- One half of the shell round the base segment of a robot thumb, 1,000 a year. A matching half closes it at z = 0.
- Datum: thumb's base axis; x toward the tip, y toward the gripping side, z outward.
- Steel side plate: outer face at z 6.6. Stays move between z 6.7 and 7.7.
- Axles, 2.48 mm, at (0, 0) and (49.7, 5.2). They end at z 8 and take M1.6 screws with 3.2 mm heads.
- Servo: 10.8 mm wide, between the plates. It rocks, and its corner comes nearest the shell at x 37.5 to 42.5.
- Next segment: hinged at (56, 0), turns 54°, and is as wide as the housing at its root.
- Swivel at the base: 11.1 mm wide; the housing turns 37° about it.
- Two 1.7 mm tapping screws come from the other half at (0.3, −12.3) and (44.7, −18).
- A 2.3 mm cable leaves near (10.5, 14.5) and must move freely.

The steel plates carry the thumb, so this is a skin: PC-ABS, injection moulded, with a 1.15 mm wall. The outside is a flat-topped pillow 9.8 mm high, rounded to its rim, with a shallow scoop that reaches 0.84 mm deep where it runs out over the rounded edge.

At each axle a boss reaches in to z 6.7, 0.1 mm off the side plate, and a screw seat is sunk to z 8. The screw heads therefore meet the steel ends. One reamed 2.5 mm bore at the base axis locates the half; the other axle passes a slot of 3 × 2.7 mm, which forgives shrinkage.

Where the servo's corner rocks toward the shell, the inside is relieved to leave 0.85 mm of wall. A mouth at the root clears the swivel, and an open bay at the front lets the next segment's root swing.

The tapping screws bite in full-height bosses, in pilot holes that narrow to 1.38 mm. Half of a gap in the rim, 7 mm high in all at its narrowest, gives the cable room to move. A plain flare would leave sharp edges, which can chafe the cable. They are therefore rounded to 0.4 mm inside, outside and across the wall where the gap runs into the mouth at the root. About 0.25 mm of the wall's 1.15 mm stays flat between the roundings, which run out into its faces at a slant of under 20°. The matching half holds the other half of the gap, and its designer is asked for the same shape and the same 0.4 mm.

The model, in CadQuery:

```python
"""Thumb housing front."""

import math
import cadquery as cq

AXLE_BORE = 2.5
AXLES = {"short": 11.4, "medium": 13.4, "housing": 16, "long": 17.4}  # each runs through its mouldings, so that the screws' heads seat on its steel ends
AXLE_SLOT = (3, 2.7)
DRAFT, CORE_DRAFT = 1.0, 0.6
SHUT_OFF = 3.5  # lean of the edges along which a mould's halves shut on each other
SERVO_W = 10.8
MIDDLE_OPEN = -10
BASE_LINK = 56
STAY_FROM = 6.7
SWIVEL_L = 11.1
HOUSING_HALF, HOUSING_WALL, HOUSING_SEAT = 9.8, 1.15, 3.5
HOUSING_RIM = [(-5.8, -3, 3.5), (-4.6, -9.5, 3.5), (-1.2, -14.6, 3.8), (5, -17.2, 4.5), (14, -18.7, 5), (27, -20.1, 5.5), (42, -21.3, 5.5), (53, -21.1, 5),
               (61, -19, 4.5), (66, -13, 4), (66, -3, 4), (61, 5, 4), (54, 8.6, 4), (45, 12.1, 4.8), (33, 14.1, 5.5), (22, 15, 5.5), (11, 15.2, 4.3), (2, 12.3, 3.4),
               (-4, 5, 3.5)]  # x, y, width of the rounded edge
HOUSING_POSTS = [(0, 0), (49.7, 5.2)]
HOUSING_TIES = [(0.3, -12.3), (44.7, -18)]
LEAD_EXIT, LEAD_GAP, LEAD_EDGE = (10.5, 14.5, 0), 7, 0.4  # the last is the radius of the gap's edges, on which the moving lead may rub
LEAD_WALL = 8.5  # degrees by which the wall round the gap is turned from x
MOUTH_SIDE = [(3.2, 5.3, 3), (10.5, 18, 0)]  # the side of the swivel's mouth into which the gap runs
SERVO_RELIEF, RELIEF_WALL = (37.5, 42.5), 0.85  # x from and to, and the wall that is left, where the bend servo's corner rocks toward the housing
BAY_LIP = [(53, 9.4, 0), (61.3, 5.8, 6), (63.6, 1.6, 0), (63.6, 9.4, 0)]  # x and z of what is cut off the lip over the middle segment, to leave a land of 0.5
SCOOP = (27, 17, 21.5, 0.9)  # centre, radius, depth
THUMB_EAR = (-2.7, -8.3, 8.9)


def turn(degrees):
    return complex(math.cos(math.radians(degrees)), math.sin(math.radians(degrees)))


def xy(point):
    return point.real, point.imag


def belt(wheels, plane="XY"):
    """The outline of a belt laid anticlockwise round circles (x, y, r); a negative r is a hollow, 0 a corner."""
    runs = []
    for (x0, y0, r0), (x1, y1, r1) in zip(wheels, [*wheels[1:], wheels[0]]):
        a, b = complex(x0, y0), complex(x1, y1)
        slope = (r0 - r1) / abs(b - a)
        out = (b - a) / abs(b - a) * complex(slope, -math.sqrt(1 - slope ** 2))
        runs.append((a + r0 * out, b + r1 * out))
    outline = cq.Workplane(plane).moveTo(*xy(runs[0][0]))
    for (_, end), (onward, _) in zip(runs, [*runs[1:], runs[0]]):
        outline = outline.lineTo(*xy(end))
        if abs(onward - end) > 1e-6:
            outline = outline.tangentArcPoint(xy(onward), relative=False)
    return outline.close()


def rounded(corners, plane="XY"):
    """The outline of an anticlockwise polygon whose corners (x, y, r) are filleted."""
    points, wheels = [complex(x, y) for x, y, _ in corners], []
    for before, here, after, (_, _, r) in zip([points[-1], *points], points, [*points[1:], points[0]], corners):
        way = (here - before) / abs(here - before)
        onward = (after - here) / way
        bend = math.atan2(onward.imag, onward.real)
        r = math.copysign(r, bend)
        wheels.append((*xy(here + way * r * complex(-math.tan(bend / 2), 1)), r))
    return belt(wheels, plane)


def flare(outline, height, draft):
    """Raises an outline from the XY plane, widening by the draft, with its corners kept sharp."""
    foot = outline.val()
    top = foot.offset2D(height * math.tan(math.radians(draft)), "intersection")[0]
    return cq.Workplane(obj=cq.Solid.makeLoft([foot, top.translate(cq.Vector(0, 0, height))], True))


def pegs(places, d, start, end, draft):
    """Round bosses or holes, d across at start and widening by the draft toward end."""
    length = abs(end - start)
    way = cq.Vector(0, 0, math.copysign(1, end - start))
    far = d / 2 + length * math.tan(math.radians(draft))
    return cq.Workplane().newObject([cq.Solid.makeCone(d / 2, far, length, cq.Vector(x, y, start), way) for x, y in places])


def ring(points):
    spline = cq.Edge.makeSpline([cq.Vector(*p) for p in points], periodic=True, parameters=list(range(len(points) + 1)))
    return cq.Wire.assembleEdges([spline])


def pillow(under=0.0):
    """One side of the thumb housing: flat on top, and rounded down to its rim."""
    rim = [complex(x, y) for x, y, _ in HOUSING_RIM]
    inward = [1j * (b - a) / abs(b - a) for a, b in zip([rim[-1], *rim], [*rim[1:], rim[0]])]
    levels = []
    for t in (math.radians(a) for a in range(-6, 79, 12)):
        z = (HOUSING_HALF - under) * math.sin(t) / math.sin(math.radians(78))
        levels.append(ring([(*xy(p + way * (under + 0.03 * z + (edge - under) * (1 - math.cos(t)))), z) for p, way, (_, _, edge) in zip(rim, inward, HOUSING_RIM)]))
    return cq.Workplane(obj=cq.Solid.makeLoft(levels))


def scoop(under=0.0):
    x, y, r, depth = SCOOP
    ball = (r * r + depth * depth) / (2 * depth)
    return cq.Workplane(cq.Plane((x, y, HOUSING_HALF - depth + ball), xDir=(0, 0, 1), normal=(1, 0, 0))).sphere(ball + under)


def lead_gap():
    """What is cut out for the lead, with the rounding of the edges inside and outside the wall: x along the wall, y outward."""
    top, r = LEAD_GAP / 2, LEAD_EDGE
    # Past each rounding the cutter leaves the wall at a slant, so that it never merely touches it
    edge = [(2, top + 3.5, 0), (0.35, top + 3.5, 0), (-0.25, top + r, -r), (-0.5, top + r, -r), (-2, top + 2.95, 0)]
    straight = belt([(-2, -1, 0), (2, -1, 0), *edge], "YZ").extrude(-5)
    end = belt([(-2, 0, 0), (2, 0, 0), *edge], "YZ").revolve(180, (0, 0, 0), (1, 0, 0))
    return straight.union(end)


def housing_notches():
    """In the housing's rim: a notch for the swivel's nose, and half of the rounded gap through which the lead runs free."""
    (x0, y0, _), (x1, y1, _) = MOUTH_SIDE
    top, r = LEAD_GAP / 2, LEAD_EDGE
    lean = top * math.tan(math.radians(DRAFT))
    # Rounds the edge across the wall: seen along it, with the mouth to the right and the gap below
    across = cq.Plane((x1, y1, top), xDir=(y0 - y1, x1 - x0, 0), normal=(x1 - x0, y1 - y0, 0))
    corner = belt([(-1.5, -1, 0), (1, -1, 0), (1, 1.4, 0), (0.15, 1.4, 0), (-lean - r, r, -r), (-1.5, -0.2, 0)], across)
    return (
        cq.Workplane().moveTo(-9, -2.65).rect(8, 8.65, centered=False).extrude(SWIVEL_L / 2 + 0.3, taper=SHUT_OFF)
        .union(lead_gap().rotate((0, 0, 0), (0, 0, 1), LEAD_WALL).translate(LEAD_EXIT))
        .union(corner.extrude(-6.5))
    )


def thumb_housing():
    ear = BASE_LINK + complex(*THUMB_EAR[:2]) * turn(MIDDLE_OPEN)
    x0, x1 = SERVO_RELIEF
    room = (
        cq.Workplane(origin=(0, 0, -0.5)).moveTo(x0, 0).rect(x1 - x0, 16, centered=False).extrude(SERVO_W / 2 + 0.5, taper=DRAFT)
        .intersect(pillow(RELIEF_WALL))
        .union(pillow(HOUSING_WALL))
        .cut(scoop(HOUSING_WALL))
        .cut(pegs(HOUSING_POSTS + HOUSING_TIES, 5.6, STAY_FROM, 12, DRAFT))
        .cut(pegs(HOUSING_TIES, 4.7, -2, 12, CORE_DRAFT))
    )
    # Mouth for the swivel, and bay for the middle segment, wide enough for its root to swing in
    bay = belt([(*xy(ear), THUMB_EAR[2] + 0.35), (BASE_LINK, -0.6, 17.4), (63, -16.7, 0), (63.5, -24, 0), (72, -24, 0), (72, 14, 0), (53, 14, 0),
                (49.7, 5.15, -2.8)])
    mouth = rounded([(-9, 3.2, 0), (-1, 3.2, 2), *MOUTH_SIDE, (-9, 18, 0)])
    return (
        pillow()
        .intersect(cq.Workplane().box(200, 200, 20, centered=(True, True, False)))
        .cut(scoop())
        .cut(room)
        .cut(flare(bay, 11, CORE_DRAFT))
        .cut(rounded(BAY_LIP, "XZ").extrude(24))
        .cut(flare(mouth, 11, DRAFT))
        .cut(housing_notches())
        .cut(pegs(HOUSING_POSTS, HOUSING_SEAT, AXLES["housing"] / 2, 12, DRAFT))
        # Lets an axle pass whatever the moulding's shrinkage
        .cut(cq.Workplane().pushPoints(HOUSING_POSTS[1:]).slot2D(*AXLE_SLOT).extrude(12, both=True))
    )


bore = AXLE_BORE

housing = (
    thumb_housing()
    .cut(cq.Workplane().pushPoints(HOUSING_POSTS[:1]).circle(bore / 2).extrude(60, both=True))
    .cut(pegs(HOUSING_TIES, 1.38, 5.6, 0, CORE_DRAFT))
)

result = housing
```
